The plant's air line and four water lines plug in at the foot of a welding robot, beside its connector panel. This part holds the five quick couplings.

- Datum: x forward from the panel's rear face, y up from the floor, z outward from the panel's folded side.
- The side has M6 threads at x = 25, y = 100 and at x = 55, y = 160.
- Couplings: M16 bulkhead type with 12 mm of thread, a 22 mm hexagon outside and a 19 mm nut inside. They must face rearward, behind the panel, with room for a spanner.
- Nothing may stand out past z = 79, the edge of the robot's foot.
- Plugging in by hand pushes with up to 150 N.
- Damp floor, occasional leaks.
- 1,500 a year.

The threads are in a side face and the couplings must look rearward, so the bracket is an angle: a flat plate on the panel's side, and a leg folded outward 33 mm behind the panel. The leg ends at z = 76, inside the foot's edge.

The five couplings sit two, one and two up the leg, with the middle one set between the pairs. Neighbours are at least 30 mm apart, which leaves 8 mm between the flats of the 22 mm hexagons. A spanner's jaw is about 12 mm wide, so it must come from the open side: the middle coupling is tightened before the second pair goes in, and can be changed only with one pair taken out. So the part as drawn misses the room for a spanner at the middle coupling. The three rows must stand 40 mm apart instead of 30, on a leg 20 mm longer upward: that leaves 80 - 25 = 55 mm between the corners of the hexagons above and below, and a spanner's head of about 22 + 2 x 12 = 46 mm passes between them from the leg's free edge.

A push of 150 N on the outermost coupling, 58 mm from the plate, gives 150 x 58 / 144 mm³ = 60 MPa in the 96 mm wide leg. The flat plate is weaker: between the leg and the screws it narrows to 52 mm, and there the same push gives 150 x 58 / 78 mm³ = 112 MPa. DC01 sheet of 3 mm, which yields at 140 MPa or more, bears that, and leaves most of the couplings' 12 mm thread for the nut.

The piece is one laser-cut blank with one fold, coated black against the damp.

The part in OpenSCAD (millimetres):

```openscad
// Utility bracket.

$fn = 128;

CLEARANCE_6 = 6.6;
COUPLING_D = 16;
WING_SCREWS = [[25, 100], [55, 160]];  // before the panel's face, above the floor
UTILITY_T = 3;
UTILITY_REAR = -30;
UTILITY_LOW = 20;
UTILITY_HIGH = 116;
UTILITY_LENGTH = 70;
UTILITY_UNIONS = [[18, 22], [18, 52], [48, 37], [78, 22], [78, 52]];

function polar(r, angle) = r * [cos(angle), sin(angle)];
function unit(v) = v / norm(v);
function xy(corner) = [corner[0], corner[1]];

// The points of an arc of radius r that rounds the corner here.
function rounded(before, here, after, r) =
    let (
        a = unit(before - here),
        b = unit(after - here),
        half = acos(a * b) / 2,
        centre = here + unit(a + b) * r / sin(half),
        from = here + a * r / tan(half) - centre,
        start = atan2(from[1], from[0]),
        sweep = -sign(cross(a, b)) * (180 - 2 * half),
        steps = ceil($fn * abs(sweep) / 360)
    )
    [for (i = [0 : steps]) centre + polar(r, start + sweep * i / steps)];

// A sketch through corners [x, y] or [x, y, radius].
module outline(corners) {
    n = len(corners);
    polygon([
        for (i = [0 : n - 1])
            let (
                here = xy(corners[i]),
                points = len(corners[i]) > 2
                    ? rounded(xy(corners[(i + n - 1) % n]), here, xy(corners[(i + 1) % n]), corners[i][2])
                    : [here]
            )
            for (p = points) p
    ]);
}

// A flat with round holes [x, y] of diameter d.
module blank(corners, holes, d) {
    difference() {
        outline(corners);
        for (hole = holes)
            translate(hole) circle(d = d);
    }
}

module wing_blank(width, length) {
    blank([[0, 0], [width, 0], [width, length, 3], [0, length, 3]],
          UTILITY_UNIONS, COUPLING_D + 0.5);
}

// A bend of inside radius t and its leg, along x from the origin; the sheet lies on the -y side.
module fold(width, length, t) {
    step = 360 / $fn;
    rotate([90, 0, 90])
        linear_extrude(width)
            polygon(concat(
                [for (angle = [-90 : step : 0]) [0, 2 * t] + polar(2 * t, angle)],
                [for (angle = [0 : -step : -90]) [0, 2 * t] + polar(t, angle)]
            ));
    translate([0, 2 * t, 2 * t])
        rotate([90, 0, 0])
            linear_extrude(t)
                wing_blank(width, length);
}

module utility_blank() {
    blank([
        [UTILITY_REAR, UTILITY_LOW],
        [-15, UTILITY_LOW, 5],
        [5, 72, 10],
        [80, 72, 25],
        [80, 192, 35],
        [2, 192, 5],
        [-15, UTILITY_HIGH, 5],
        [UTILITY_REAR, UTILITY_HIGH]
    ], WING_SCREWS, CLEARANCE_6);
}

union() {
    linear_extrude(UTILITY_T)
        utility_blank();
    translate([UTILITY_REAR, UTILITY_LOW, 0])
        rotate([0, 0, 90])
            fold(UTILITY_HIGH - UTILITY_LOW, UTILITY_LENGTH, UTILITY_T);
}
```
